In a robot's wrist the drive to the tool flange turns two right-angled corners, both 1:1. Each corner needs a pair of bevel gears, and one design must serve all four places.

- The shafts cross at 90°. Each has a ground end of 15.012 mm diameter.
- A shoulder, a spacer or a ball bearing's inner ring supports the gear's back 28 mm from the crossing point. A circlip on the shaft holds its front at 18 mm.
- Room: 50 mm across, since one pair runs inside a larger pair.
- Peak torque 26 N m, reversing; 2,090 rpm.
- Grease. Backlash is set with shims behind the shafts' bearings.
- Tooth flanks cannot be ground after hardening.
- 4,800 a year.

Equal gears on crossed shafts have 45° pitch cones, so one gear can mesh with its own copy. I take 18 teeth of module 2.5. The pitch diameter is 45 mm and the tips reach 47.6, inside the 50 mm of room.

The pitch line runs at 2,090 rpm × π × 0.045 m = 4.9 m/s, slow enough for straight teeth, which can be milled without a spiral-bevel machine. They are 9 mm wide. At their middle, 19 mm out, 26 N m gives about 1.4 kN and some 200 MPa at the root, so the steel is 16MnCr5, case-hardened.

Only 10 mm of shaft is available. The bore is ground to 14.982 mm, an interference of 0.03, which I estimate grips with about twice the peak torque. A 4 mm keyway backs it up.

Hardening moves the teeth a little, so bore and back are ground last, with the gear chucked on its teeth.

CAD program (build123d, mm):

```python
"""J6 mitre gear."""

import math
from typing import NamedTuple
from build123d import *

EDGE = 0.5  # chamfer of turned edges
TIGHT = 0.012  # m5 or N7, under the ring of a bearing that turns
BACKLASH = 0.025  # of the module, off each tooth; the teeth are superfinished after hardening instead of ground
MITRE_MODULE = 2.5
LARGE_MITRE, SMALL_MITRE = (28, 12, 41), (18, 9, 28)  # teeth, face width, mounting distance
MITRE_PRESS = 0.03  # of a mitre gear's ground bore on its ground shaft: it grips with twice the peak torque, and a key backs it up


def polar(radius, angle):
    return radius * math.cos(math.radians(angle)), radius * math.sin(math.radians(angle))


def outline(corners, plane=Plane.XY):
    """A sketch through corners (x, y) or (x, y, radius)."""
    with BuildSketch(plane) as sketch:
        Polygon(*[corner[:2] for corner in corners], align=None)
        for x, y, radius in (corner for corner in corners if len(corner) == 3):
            fillet(sketch.vertices().sort_by_distance((x, y, 0))[0], radius)
    return sketch.sketch


def slab(corners, z0, z1, plane=Plane.XY, edge=0.0, taper=0.0):
    """An outline extruded from z0 to z1 of a plane, with both rims rounded by edge."""
    with BuildPart() as part:
        extrude(outline(corners, Plane.XY.offset(z0)), z1 - z0, taper=taper)
        if edge:
            rims = part.edges().group_by(Axis.Z)
            fillet(rims[0] + rims[-1], edge)
    return plane.location * part.part


def revolved(profile, plane=Plane.XY):
    """A profile of (radius, z) corners revolved about a plane's normal."""
    with BuildPart() as part:
        revolve(outline(profile, Plane.XZ), Axis.Z)
    return plane.location * part.part


def ring(outer, inner, z0, z1, plane=Plane.XY, at=(0, 0)):
    return plane.location * Pos(*at) * revolved([(inner / 2, z0), (outer / 2, z0), (outer / 2, z1), (inner / 2, z1)])


def cut(*solids):
    add(list(solids), mode=Mode.SUBTRACT)


class Round(NamedTuple):
    """A turned piece about z: its outside and inside as (radius, z) from the lower end up, and the grooves (z, diameter, width) of each."""
    outside: list
    inside: list = []
    grooves: list = []
    bore_grooves: list = []


def steps(z, *lands, inside=False):
    """A profile from z on through lands (diameter, z of its end), with a chamfer on each edge that stands out."""
    way, points = (1 if inside else -1), []
    for k, (d, end) in enumerate(lands):
        free = [not 0 <= n < len(lands) or way * (lands[n][0] - d) > 3.8 * EDGE for n in (k - 1, k + 1)]
        points += [(d / 2 + way * EDGE, z), (d / 2, z + EDGE)] if free[0] else [(d / 2, z)]
        points += [(d / 2, end - EDGE), (d / 2 + way * EDGE, end)] if free[1] else [(d / 2, end)]
        z = end
    return points


def bores(z, *lands):
    return steps(z, *lands, inside=True)


def turned(shape):
    ends = [(0, shape.outside[0][1]), (0, shape.outside[-1][1])]
    with BuildPart() as part:
        revolve(outline(shape.outside + (shape.inside or ends)[::-1], Plane.XZ), Axis.Z)
        for z, d, width in shape.grooves:
            cut(ring(d + 30, d, z, z + width))
        for z, d, width in shape.bore_grooves:
            cut(ring(d, 0, z, z + width))
    return part.part


class Key(NamedTuple):
    """A parallel key, DIN 6885, on the +x side of a shaft."""
    shaft: float
    z: float
    width: float
    height: float
    length: float

    @property
    def floor(self):
        return self.shaft / 2 - 0.6 * self.height

    @property
    def roof(self):
        return self.floor + self.height + 0.2


def keyway(width, roof, z0, z1):
    return slab([(0, -width / 2), (roof, -width / 2), (roof, width / 2), (0, width / 2)], z0, z1)


def half_tooth(module, teeth, radius, angle=20):
    """Half the angle that a tooth fills at a radius, in degrees."""
    involute = lambda roll: math.tan(roll) - roll
    pressure, pitch = math.radians(angle), module * teeth / 2
    base = pitch * math.cos(pressure)
    return math.degrees((math.pi / 2 - BACKLASH) / teeth + involute(pressure) - involute(math.acos(min(base / radius, 1))))


def flank_radii(module, teeth, addendum=1.0, angle=20):
    """Root, start of the involute, its middle, and tip."""
    pitch = module * teeth / 2
    root, tip = pitch - 1.25 * module, pitch + addendum * module
    base = pitch * math.cos(math.radians(angle))
    start = base if base > root + 0.1 * module else root
    return root, start, (start + tip) / 2, tip


def on_cone(mitre, share, height, across=0.0):
    """A point of a mitre gear whose apex is the origin and whose back faces -z: share of the cone distance, height over the pitch cone."""
    along = MITRE_MODULE * mitre[0] / math.sqrt(2)
    return Vector((along + height) / math.sqrt(2), across, (height - along) / math.sqrt(2)) * share


def mitre_toe(mitre):
    return 1 - mitre[1] * math.sqrt(2) / (MITRE_MODULE * mitre[0])


def mitre_blank(mitre):
    """Back, crown and front of the blank, as (radius, z)."""
    back, crown, front = on_cone(mitre, 1, -2 * MITRE_MODULE), on_cone(mitre, 0.98, MITRE_MODULE), on_cone(mitre, mitre_toe(mitre), MITRE_MODULE)
    return [(round(r, 2), round(z, 2)) for r, z in [(back.X, back.Z), (crown.X, back.Z + crown.X - back.X), (crown.X, crown.Z), (front.X, front.Z)]]


def mitre_flank(mitre):
    """One side of a tooth gap at the heel, from root to tip, as (height, across)."""
    teeth = mitre[0] * math.sqrt(2)
    root, start, middle, tip = flank_radii(MITRE_MODULE, teeth)
    points = [polar(r, 180 / teeth - half_tooth(MITRE_MODULE, teeth, r)) for r in (max(start, root + 0.5), middle, tip + 0.3)]
    return [(height - MITRE_MODULE * teeth / 2, across) for height, across in [(root, points[0][1] - 0.05), *points]]


def mitre_gaps(mitre):
    """The tooth gaps, the first on +x; every line of a flank runs to the apex."""
    sections = []
    for share in (mitre_toe(mitre) - 0.14, 1.06):
        left, right = ([on_cone(mitre, share, height, side * across) for height, across in mitre_flank(mitre)] for side in (1, -1))
        sections.append(Wire([Edge.make_line(right[0], left[0]), Edge.make_line(*left[:2]), Edge.make_three_point_arc(*left[1:]),
                              Edge.make_line(left[3], right[3]), Edge.make_three_point_arc(*right[:0:-1]), Edge.make_line(right[1], right[0])]))
    gap = Solid.make_loft(sections, ruled=True)
    return [Rot(0, 0, 360 * k / mitre[0]) * gap for k in range(mitre[0])]


def mitre_front(mitre):
    """The hub's front face, just under the roots of the teeth."""
    return math.floor(on_cone(mitre, mitre_toe(mitre), -1.25 * MITRE_MODULE).Z - 0.2)


def mitre_shape(mitre, z, lands, holes):
    """A mitre blank behind which stand lands from z on, bored to holes; the last land and the last hole give only a diameter."""
    blank, front = mitre_blank(mitre), mitre_front(mitre)
    tip = blank[-1]
    return Round(steps(z, *lands[:-1], (lands[-1], blank[0][1]))[:-2] + [(lands[-1] / 2, blank[0][1]), *blank],
                 bores(z, *holes[:-1], (holes[-1], front)) + [(round(tip[0] + front - tip[1] - 0.4, 2), front), (round(tip[0] - 0.4, 2), tip[1])])


def mitre_key(mitre):
    shaft, size = (20, 5) if mitre is LARGE_MITRE else (15, 4)
    return Key(shaft, (mitre_front(mitre) - mitre[2]) / 2, size, size, mitre_front(mitre) + mitre[2] - 2)


def mitre_bore(mitre):
    return mitre_key(mitre).shaft + TIGHT - MITRE_PRESS


J6_MITRE_GEAR = mitre_shape(SMALL_MITRE, -SMALL_MITRE[2], [24], [mitre_bore(SMALL_MITRE)])
blank = J6_MITRE_GEAR
mitre = SMALL_MITRE

key = mitre_key(mitre)
with BuildPart() as wheel:
    add(turned(blank))
    cut(keyway(key.width, key.roof, -mitre[2], mitre_front(mitre)))
    cut(*mitre_gaps(mitre))

result = wheel.part
```
